The hearth of a wood stove has an opening through which cold ash is brushed into a pan, and this part covers it while the fire burns. No air is to come up through it. It lies in a recess 304 x 90 mm and 7 mm deep, with 14 mm corner radii; the opening below is 284 x 70 mm on the same centre. The hearth around should stay flush for the brush. It carries 100 N of logs under embers at about 500 °C. With the stove cold, the user lifts it out with a poker whose hook passes a 10 mm hole. An ember guard hangs 20 mm above the hearth, from 48 mm in front of the recess's centre. 2,000 a year are wanted.

Embers at 500 °C and a load of logs call for plain grey iron, cast in green sand. The plate is closed, because wood burns on its own ash and needs no air from below.

It measures 300 x 86 mm, 2 mm clear of the recess all round. Heated by 500 °C, its length grows 300 × 500 × 0.000012 = 1.8 mm, well inside the 4 mm available, and it still rests on a ledge when pushed to one side. At 7 mm thick it is flush with the hearth. Even if it spanned its whole length, 100 N would give only about 11 MPa.

An upright eye, 40 mm wide, 7 thick and 20 high, has a drilled 10 mm hole for the poker. It stands 24 to 31 mm in front of the centre, clear of the guard. All edges are drafted 1.5 degrees.

CAD program (CadQuery, mm):

```python
"""Grate. The origin is 89 mm behind the recess's centre, on the recess's floor; -Y is the front."""

import cadquery as cq

DRAFT = 1.5
WALL = 7
GRATE_W = 300
GRATE_D = 86
GRATE_Y = -89
EYE_D, EYE_Y, EYE_H = 10, -120, 20  # takes the hook of a poker


def oblong(w, d, r):
    return cq.Sketch().rect(w, d).vertices().fillet(r)


def grate_casting():
    """Unslotted, since wood burns on a closed floor; with the stove cold it is lifted and the ash is brushed into the pan."""
    plate = (
        cq.Workplane("XY", origin=(0, GRATE_Y, 0))
        .placeSketch(oblong(GRATE_W, GRATE_D, 12))
        .extrude(WALL, taper=DRAFT)
    )
    eye = (
        cq.Workplane("XY", origin=(0, EYE_Y + WALL / 2, WALL))
        .placeSketch(oblong(40, WALL, 3))
        .extrude(EYE_H, taper=DRAFT)
    )
    foot = cq.selectors.BoxSelector(
        (-21, EYE_Y - 1, WALL - 0.1), (21, EYE_Y + WALL + 1, WALL + 0.1)
    )
    return plate.union(eye).edges(foot).fillet(2)


eye_hole = (
    cq.Workplane("ZX", origin=(0, EYE_Y - 1, WALL + EYE_H / 2))
    .circle(EYE_D / 2)
    .extrude(WALL + 1)
)

result = grate_casting().cut(eye_hole)
```
